- Job: the cross-piece of a trestle in a drone's ground stand. It joins two crossed legs and carries two bearers, on which the aircraft lies.
- Datum: the stand's centre line, with heights from the ground.
- Legs: 12 mm tubes, one in front of the yoke and one behind, with 10 mm between them. Each takes an M5 bolt at height 222, 41 mm left or right of centre.
- Bearers: 6 mm boards on edge, running fore and aft, 135 mm either side of centre. Each has a notch from below, 10.2 mm wide, ending at height 222.
- Load: up to 90 N down from one bearer and 10 N from the other, while only one wing is fitted.
- Room: the aircraft's lowest parts lie at height 240.
- Use: outdoors, thrown into vans.
- Number: 400 a year.

The job is a short beam between two bolts, loaded near its ends. A flat plate does it, so I laser-cut it from 10 mm plywood, which fills the space between the legs, and paint it against damp ground.

It is 300 mm long, leaving wood outside each bearer, and 30 mm deep. It runs from height 207 to 237, under the aircraft. Slots 6.2 mm wide open upward and end at height 222, where they meet the bearers' notches. These half laps locate the bearers and keep them upright while the glue cures.

The worst bending is at a leg bolt: 90 N × 94 mm = 8.5 N m. With the 5.3 mm hole taken out, the section modulus is about 1,490 mm³, so the stress is 5.7 MPa, low for plywood. The outside corners have a 5 mm radius.

CAD program (FreeCAD, mm):

```python
"""Yoke, drawn lying flat: x runs across the stand from its centre line, y is the height from the ground, and z = 0 is the middle of the thickness."""

import math
import FreeCAD as App
import Part
from FreeCAD import Vector

RIGHT, LEFT = 1, -1
SIDES = (RIGHT, LEFT)
SKID_Y = 135
FOOT_Y, CROSS_Z = 125, 168
FOOT_D = 15
YOKE_Z, YOKE, BOARD = 222, 10, 6


def box_at(xs, ys, radius=0):
    """The rectangle between these limits, as thick as the yoke."""
    box = Part.makeBox(xs[1] - xs[0], ys[1] - ys[0], YOKE, Vector(xs[0], ys[0], -YOKE / 2))
    if radius:
        corners = [e for e in box.Edges if e.BoundBox.ZLength > YOKE / 2]
        box = box.makeFillet(radius, corners)
    return box


def about(middle, width):
    return middle - width / 2, middle + width / 2


LEG_LEAN = math.degrees(math.atan2(FOOT_Y - 3, CROSS_Z - FOOT_D / 2))
YOKE_BOLT_Y = (YOKE_Z - CROSS_Z) * math.tan(math.radians(LEG_LEAN))


def discs(holes):
    """Round holes, each (x, y, diameter), through the yoke."""
    return [Part.makeCylinder(d / 2, YOKE, Vector(x, y, -YOKE / 2)) for x, y, d in holes]


LEG_HOLE = 5.3

outline = box_at(about(0, 2 * SKID_Y + 30), about(YOKE_Z, 30), 5)
cuts = discs([(hand * YOKE_BOLT_Y, YOKE_Z, LEG_HOLE) for hand in SIDES])
for hand in SIDES:
    cuts.append(box_at(about(hand * SKID_Y, BOARD + 0.2), (YOKE_Z, 300)))

result = outline.cut(cuts)
Part.show(result)
```
